- Job: closes the end of a hollow beam, guides the stem of a sprung jaw, and stops it at both ends of its stroke.
- Datum: the beam's end face, 14 x 13 mm, on the stem's axis.
- Beam: tapped M10 x 1, 5.7 mm deep.
- Stem: 4.5 mm, slides and turns. Its collar inside the beam is 8.2 mm wide with a 45 degree cone in front; the cone's wide end must stop 5 mm inside the face.
- Jaw: its back then stands 41 mm outside the face. It needs at least 31 mm of travel.
- Loads: spring 2.7 to 11 N outward; fingers up to 40 N inward at the end of the stroke; 0.23 J if the empty jaw snaps back.
- Fitted by hand at a bench, already threaded on the stem.
- Drips of dilute acid and alkali should be kept from the spring.
- 40,000 a year.

One piece can do all three jobs if it is a gland with a threaded shank. I mould it in polypropylene, which bears the drips and slides well enough on a slow stem. The mould parts at the shoulder; a core forms the shank, unscrews from it, and carries the pin for the bore.

The shank is 4.5 mm long and ends in a 45 degree recess, 7.2 mm wide. The collar's cone lands there with its wide end 5 mm inside the face. A 12.5 mm neck bears on the beam, so the fingers' 40 N goes into the block and not the thread.

The head reaches 7.5 mm out, which leaves the jaw 41 - 7.5 = 33.5 mm of travel. The bore is 4.8 mm, 0.3 mm over the stem, but only on a 2 mm land at the outer face. Behind it the bore opens at 2 degrees a side, so the pin draws easily. Twelve small ribs give fingers a grip for screwing it home.

The model, in build123d:

```python
"""Guide cap. Z runs along the stem, out of the beam. Z = 0 is the head's shoulder; the beam's end face is at Z = -0.5."""

from math import radians, tan
from build123d import *

DRAFT = 1
LEAD_IN = 0.5
BLEND = 0.8
UP = (Align.CENTER, Align.CENTER, Align.MIN)
BLOCK_END = 66
GUIDE_D, GUIDE_L, GUIDE_RIBS, GUIDE_RIB_D, NECK_D, NECK_L = 13.5, 7, 12, 1.2, 12.5, 0.5
SHANK_D = 10
SHANK_L = 4.5
PLAY, LAND_L, GUIDE_DRAFT = 0.3, 2, 2  # its bore guides the stem on a land at the outer face, and opens inward
SOCKET_D = 7.2  # a 45 degree seat for the stem's collar
GUIDE_X, GUIDE_END = BLOCK_END - SHANK_L, BLOCK_END + NECK_L + GUIDE_L
STEM_D = 4.5


def pin(d, length, draft, mode=Mode.ADD):
    """A round boss or hole that stands on the current location and narrows by its draft."""
    return Cone(d / 2, d / 2 - length * tan(radians(draft)), length, align=UP, mode=mode)


def rib(d, length):
    """A grip rib with a rounded end."""
    with BuildPart() as grip:
        pin(d, length, DRAFT)
        fillet(grip.edges().sort_by(Axis.Z)[-1], d / 4)
    return grip.part


with BuildPart() as cap:
    pin(GUIDE_D, GUIDE_L, DRAFT)
    fillet(cap.edges().sort_by(Axis.Z)[-1], BLEND)
    with PolarLocations(GUIDE_D / 2, GUIDE_RIBS):
        add(rib(GUIDE_RIB_D, GUIDE_L - 1))
    with Locations((0, 0, -NECK_L)):
        Cylinder(NECK_D / 2, NECK_L, align=UP)
    with Locations((0, 0, -NECK_L - SHANK_L)):
        Cylinder(SHANK_D / 2, SHANK_L, align=UP)
        chamfer(cap.edges().sort_by(Axis.Z)[0], LEAD_IN)
        pin(SOCKET_D, STEM_D / 2, 45, Mode.SUBTRACT)
    Hole((STEM_D + PLAY) / 2)
    with Locations(-Plane.XY.offset(GUIDE_L - LAND_L)):
        pin(STEM_D + PLAY, GUIDE_END - GUIDE_X, -GUIDE_DRAFT, Mode.SUBTRACT)

result = cap.part
```
